- A recess behind a robot's rear cover that holds the main switch and charging socket, under a flush magnetic lid.
- Cover: 3 mm ABS, round about the robot's upright axis and sloping. Its outside radius is 240 mm at the port's lower edge and 215 mm at its upper edge. The slope eases beyond both: 11 mm further down the radius is 245 mm, and 11 mm further up it is 210 mm.
- Port: 90 mm wide, 42 mm high, 9 mm corners. A finger notch 16 mm wide rises 10 mm above it and must be closed from behind.
- Switch: snaps into a 2 mm panel, opening 12.9 wide × 19.2 mm high. Socket: snaps into a 16 mm hole in the same thickness. Both face straight back, 12 mm either side of the middle, at mid-height.
- Lid: two 8 × 3 mm magnets, square to the cover, 9.2° either side of the middle, their inner faces 5 mm under the cover's outside. Their axes meet that outside at the port's mid-height, so the inner faces lie 2.6 mm lower.
- Plugged in daily. 150 a year.

The part must meet a sloping, curved cover on one side and offer a flat, upright panel on the other. Printing gives that shape at once, where a mould would have to be paid for by 150 pieces a year.

A 2 mm flange follows the cover's inside and is bonded to it. It reaches 11 mm past the port all round, just enough to close the 10 mm finger notch.

The floor is upright and 2 mm thick, as the snap-in switch and socket need. It lies 12 mm inside the cover's outside at the port's upper edge. Because the cover slopes, that grows to about 37 mm at the lower edge, which leaves room for both units under the lid.

Two small blocks in the well's ends carry magnets in pockets 8.1 mm wide and 3 mm deep. Their mouths lie 5 mm under the outside, so they touch the lid's magnets face to face.

CAD program (FreeCAD, mm):

```python
"""Port well, in its place on the robot: z is the robot's upright axis, counted from the floor it stands on, and +x points to the rear."""

import math
import FreeCAD as App
import Part
from FreeCAD import Vector

WALL = 3  # covers
BASE_R, BODY_R = 250, 200
SHOULDER_Z = 165
BODY_Z = 353
SHOULDER_LINE = [(BASE_R, SHOULDER_Z, 0), (248.2, 204, 70), (203.3, 278, 120), (BODY_R, BODY_Z, 0)]
PORT_Z0 = 217
PORT_Z1 = 259
PORT_W = 90
PORT_CORNER = 9
PANEL_WALL = 2
MAGNET_D = 8
MAGNET_H = 3
SOCKET_D = 16
PORT_FLANGE = 11
UP = Vector(0, 0, 1)
REAR = Vector(1, 0, 0)


def sin(angle):
    return math.sin(math.radians(angle))


def cos(angle):
    return math.cos(math.radians(angle))


def polar(radius, angle):
    return radius * cos(angle), radius * sin(angle)


def facing(point, way, x_dir):
    """A place whose z points the given way."""
    return App.Placement(point, App.Rotation(x_dir, way.cross(x_dir), way, "ZXY"))


def outward(radius, angle, z, rise=0):
    """A place on a round wall: z points out and up by rise, x along the wall."""
    way = Vector(*polar(cos(rise), angle), sin(rise))
    return facing(Vector(*polar(radius, angle), z), way, Vector(*polar(1, angle + 90), 0))


def bore(place, d, depth):
    """The tool for a plain hole, down from a place."""
    return Part.makeCylinder(d / 2, depth, Vector(0, 0, -depth)).transformed(place.toMatrix())


def wall_line(corners, inset=0.0):
    """A wall's section through corners (radius, height, fillet), moved in by inset: its edges and its two ends."""
    points = [Vector(r, 0, z) for r, z, _ in corners]
    ways = [(b - a).normalize() for a, b in zip(points, points[1:])]
    normals = [Vector(-w.z, 0, w.x) for w in ways]
    moved = [points[0] + Vector(inset / normals[0].x, 0, 0)]
    moved += [p + (a + b) * (inset / (1 + a.dot(b))) for p, a, b in zip(points[1:], normals, normals[1:])]
    moved.append(points[-1] + Vector(inset / normals[-1].x, 0, 0))
    radii = [c[2] - (inset if a.cross(b).y < 0 else -inset) for c, a, b in zip(corners[1:], ways, ways[1:])]
    edges = []
    start = moved[0]
    for corner, radius, a, b in zip(moved[1:], radii, ways, ways[1:]):
        half = a.getAngle(b) / 2
        reach = radius * math.tan(half)
        arc_start, arc_end = corner - a * reach, corner + b * reach
        arc_middle = corner + (b - a).normalize() * (radius / math.cos(half) - radius)
        edges.append(Part.makeLine(start, arc_start))
        edges.append(Part.Arc(arc_start, arc_middle, arc_end).toShape())
        start = arc_end
    edges.append(Part.makeLine(start, moved[-1]))
    return edges, moved[0], moved[-1]


def wall_section(corners, outer=0.0, inner=WALL):
    """The section between two insets of a wall line, in the xz plane."""
    (first, a, b), (second, c, d) = wall_line(corners, outer), wall_line(corners, inner)
    return Part.Face(Part.Wire(first + [Part.makeLine(b, d)] + second[::-1] + [Part.makeLine(c, a)]))


def filled_section(corners, inset=0.0):
    """All between a wall line and the axis, in the xz plane."""
    edges, a, b = wall_line(corners, inset)
    return Part.Face(Part.Wire(edges + Part.makePolygon([b, Vector(0, 0, b.z), Vector(0, 0, a.z), a]).Edges))


def rear_half(section):
    """A section revolved about the upright axis, on the rear side only."""
    return section.rotated(Vector(0, 0, 0), UP, -90).revolve(Vector(0, 0, 0), UP, 180)


def radius_at(corners, z):
    ray = Part.makeLine(Vector(0, 0, z), Vector(BASE_R + 1, 0, z))
    return max(v.X for v in filled_section(corners).common(ray).Vertexes)


def on_shoulder(angle, z):
    """A place on the cover's outside."""
    lean = math.degrees(math.atan2(radius_at(SHOULDER_LINE, z - 0.5) - radius_at(SHOULDER_LINE, z + 0.5), 1))
    return outward(radius_at(SHOULDER_LINE, z), angle, z, lean)


def port_block(x, length, inset=0.0):
    """The port's rounded outline, extruded to the rear from x."""
    width, height = PORT_W - 2 * inset, PORT_Z1 - PORT_Z0 - 2 * inset
    block = Part.makeBox(length, width, height, Vector(x, -width / 2, PORT_Z0 + inset))
    corners = [e for e in block.Edges if e.BoundBox.XLength > length / 2]
    return block.makeFillet(PORT_CORNER - inset, corners)


PORT_FLOOR_X = radius_at(SHOULDER_LINE, PORT_Z1) - 12
PORT_MAGNETS = [
    on_shoulder(side * 9.2, (PORT_Z0 + PORT_Z1) / 2) * App.Placement(Vector(0, 0, -WALL - 2), App.Rotation())
    for side in (-1, 1)
]
PORT_SWITCH, PORT_SOCKET = [facing(Vector(PORT_FLOOR_X, y, (PORT_Z0 + PORT_Z1) / 2), REAR, UP) for y in (-12, 12)]


def make_port_well():
    """Bonded behind the service cover, it carries the main switch and the charging socket."""
    flange = rear_half(wall_section(SHOULDER_LINE, WALL, WALL + PANEL_WALL))
    flange = flange.common(port_block(0, BASE_R + 1, -PORT_FLANGE))

    tub = port_block(PORT_FLOOR_X - PANEL_WALL, 60, -PANEL_WALL)
    tub = tub.common(rear_half(filled_section(SHOULDER_LINE, WALL + 1)))
    well = flange.fuse(tub).removeSplitter()
    well = well.cut(port_block(PORT_FLOOR_X, 60))

    room = port_block(PORT_FLOOR_X - 1, 60, -1)
    for place in PORT_MAGNETS:
        boss = Part.makeBox(24, 14, 7, Vector(-12, -7, -7)).transformed(place.toMatrix())
        well = well.fuse(boss.common(room)).removeSplitter()
    for place in PORT_MAGNETS:
        well = well.cut(bore(place, MAGNET_D + 0.1, MAGNET_H))

    switch = Part.makeBox(19.2, 12.9, 3 * WALL, Vector(-19.2 / 2, -12.9 / 2, -3 * WALL / 2))
    well = well.cut(switch.transformed(PORT_SWITCH.toMatrix()))
    well = well.cut(bore(PORT_SOCKET, SOCKET_D, 2 * WALL))
    return well.removeSplitter()


result = make_port_well()
Part.show(result)
```
